Each pole of a contactor is closed by a loose moving conductor that joins two fixed contacts and carries 80 A. From its centre, it holds a silver tip 9 mm square and 2 mm thick on its underside at 13 mm to each side; a spring 8.4 mm outside and 6.6 mm inside presses on the middle of its top with up to 14 N. It rides in a plastic carrier's window, 9.2 mm wide and 11.2 mm deep along the conductor, which widens to 12.6 mm from 6.5 mm above the sill so that the part can be put in endways; there it must stay captive yet free to lift 2 mm. Beyond 12.5 mm from the centre it moves between steel arc plates 14 mm apart, whose gap starts to close at 18.3 mm. The cabinet is dry, arcs strike at both ends on opening, and 300,000 are used a year.

Carrying 80 A with little heat asks for pure copper, and a flat outline at 300,000 a year asks for a press tool.

The narrowest place is the waist in the carrier's window. At 8.6 × 3 mm it carries 80 / 25.8 = 3.1 A/mm², and it is just wide enough for the whole spring to bear on. The spring's 14 N splits into 7 N at each tip, which bends the middle with 7 × 13 / (8.6 × 3² / 6) = 7 MPa. Copper softened by brazing still takes that easily.

Shoulders 12 mm wide stand at both ends of the waist. They pass the upper part of the window, but overlap the lower part by 1.4 mm a side, so the bridge can't slide out lengthways. The 10 mm ends alone would overlap by only 0.4 mm. Those ends are narrower to stay 2 mm clear of the arc plates.

A pip 4 mm across, pushed up 1 mm in the same tool, keeps the spring near the middle.

The part in CadQuery (millimetres):

```python
"""Bridge."""

import cadquery as cq

PLAY = 0.3
BOTH = (-1, 1)
BRIDGE, SHOULDERS, WAIST, PIP = (10, 36, 3), (12, 18), 8.6, 4
COLUMN_Y = 5.6
size = BRIDGE
shoulders = SHOULDERS
waist = WAIST
guide = COLUMN_Y
pip = PIP

width, length, t = size
on_floor = (True, True, False)

shoulder_plate = (
    cq.Workplane("XY")
    .box(*shoulders, t, centered=on_floor)
    .edges("|Z")
    .fillet(PLAY)
)
notches = (
    cq.Workplane("XY")
    .pushPoints([(s * (waist / 2 + width / 2), 0) for s in BOTH])
    .box(width, 2 * (guide + PLAY), t, centered=on_floor)
    .edges("|Z")
    .fillet(PLAY)
)
piece = (
    cq.Workplane("XY")
    .box(width, length, t, centered=on_floor)
    .edges("|Z")
    .fillet(t / 2)
    .union(shoulder_plate)
    .cut(notches)
)

# pip on top, matching recess underneath
piece = piece.union(
    cq.Workplane("XY", origin=(0, 0, t)).circle(pip / 2).extrude(t / 3)
)
piece = piece.cut(cq.Workplane("XY").circle(pip / 2).extrude(t / 3))

result = piece
```
